This small connector joins two 10 mm thick rods of a children's building kit, laid face to face, and must come out again by hand. Both rods have an 8.0 mm hole on the same axis, narrowest 5 mm from the joint face and widening by 1° a side toward each mouth, and the lower rod has a counterbore of 8.6 mm diameter and 0.8 mm depth at the joint. Nothing may hold the rods apart, the joint must carry a 110 g toy when it is lifted, and it must grip as well after 100 rebuilds as on the first day, at 60,000 pieces a year.

The grip has to come from something that bends and recovers, not from a wall that stays stretched. I choose acetal for its spring and mould a tube with a 5.8 mm bore and a wall of about 1 mm. Three shallow lobes measure 8.10 mm over their crests, and the tube is 7.86 mm across between them. The hole pushes the lobes in and the wall bows out into the play.

Each half is 6.8 mm long, so it reaches past the hole's narrowest place, 5 mm in. A flange 8.4 mm across and 0.6 mm thick lies in the counterbore and sets how far the peg goes in. At 0.8 mm it would have no play in that depth: with ±0.1 mm on its thickness and on the counterbore's depth it could stand 0.2 mm proud and hold the rods apart. At 0.6 mm the thickest flange, 0.7 mm, still lies flush in the shallowest counterbore, also 0.7 mm. Both halves are alike, so a child can't fit it the wrong way round.

The mould parts at the flange, and two core pins meet in the middle of the bore. The tips are rounded to lead in.

The part in CadQuery (millimetres):

```python
"""Red peg. Two long pegs back to back, with a flange between them that lies in the lower rod's counterbore.
z = 0 is the middle of the flange, 0.5 below the joint face when the peg is pushed home; +z points into the upper rod."""

from math import radians, tan
import cadquery as cq

DRAFT = 0.5
LEAN = tan(radians(DRAFT))
GRID = 10                                           # hole pitch, and the side of a rod
HOLE = 8                                            # at its waist
MOUTH_DEPTH = 0.8
PEG_GRIP, PEG_RELIEF = 0.1, 0.14                    # interference over the lobes and play between them, at the hole's waist
LOBE_COUNT, LOBE_R = 3, 3.2
PEG_BORE, PEG_LENGTH, PEG_LEAD = 5.8, 4.8, 0.8      # PEG_LENGTH is only peg()'s default; this part uses LONG_PEG
LONG_PEG = 6.8                                      # on each side of the flange
RED_FLANGE_D, RED_FLANGE_T = 8.4, MOUTH_DEPTH - 0.2 # never stands proud, with 0.1 of tolerance on flange and counterbore


def peg(plane, length=PEG_LENGTH, sunk=0, lobes=LOBE_COUNT, grip=PEG_GRIP):
    """The kit's hollow peg, standing on the plane and rooted sunk below it; one lobe points along the plane's -x."""
    crest, body, below, above = (HOLE + grip) / 2, (HOLE - PEG_RELIEF) / 2, (GRID / 2 + sunk) * LEAN, GRID / 2 * LEAN
    tip = (crest + 2 * below, length)
    post = cq.Workplane(obj=cq.Solid.makeCone(body + below, body - above, GRID + sunk, cq.Vector(0, 0, -sunk)))
    lobe = cq.Workplane(
        obj=cq.Solid.makeCone(LOBE_R + below, LOBE_R - above, GRID + sunk, cq.Vector(LOBE_R - crest, 0, -sunk))
    )
    for i in range(lobes):
        post = post.union(lobe.rotate((0, 0, 0), (0, 0, 1), i * 360 / lobes))
    # Bore and rounded tip
    section = (
        cq.Workplane("XZ")
        .moveTo(PEG_BORE / 2, -sunk)
        .lineTo(tip[0], -sunk)
        .lineTo(tip[0], length - PEG_LEAD)
        .tangentArcPoint((tip[0] - PEG_LEAD, length), relative=False)
        .lineTo(PEG_BORE / 2 + (length + sunk) * LEAN, length)
        .close()
        .revolve(360, (0, 0, 0), (0, 1, 0))
    )
    post = post.intersect(section)
    return cq.Workplane(obj=post.val().moved(plane.location))


pin = (
    cq.Workplane("XY")
    .circle(RED_FLANGE_D / 2)
    .circle(PEG_BORE / 2)
    .extrude(RED_FLANGE_T / 2)
    .union(peg(cq.Plane(origin=(0, 0, RED_FLANGE_T / 2)), LONG_PEG))
)

result = pin.mirror("XY", union=True)
```
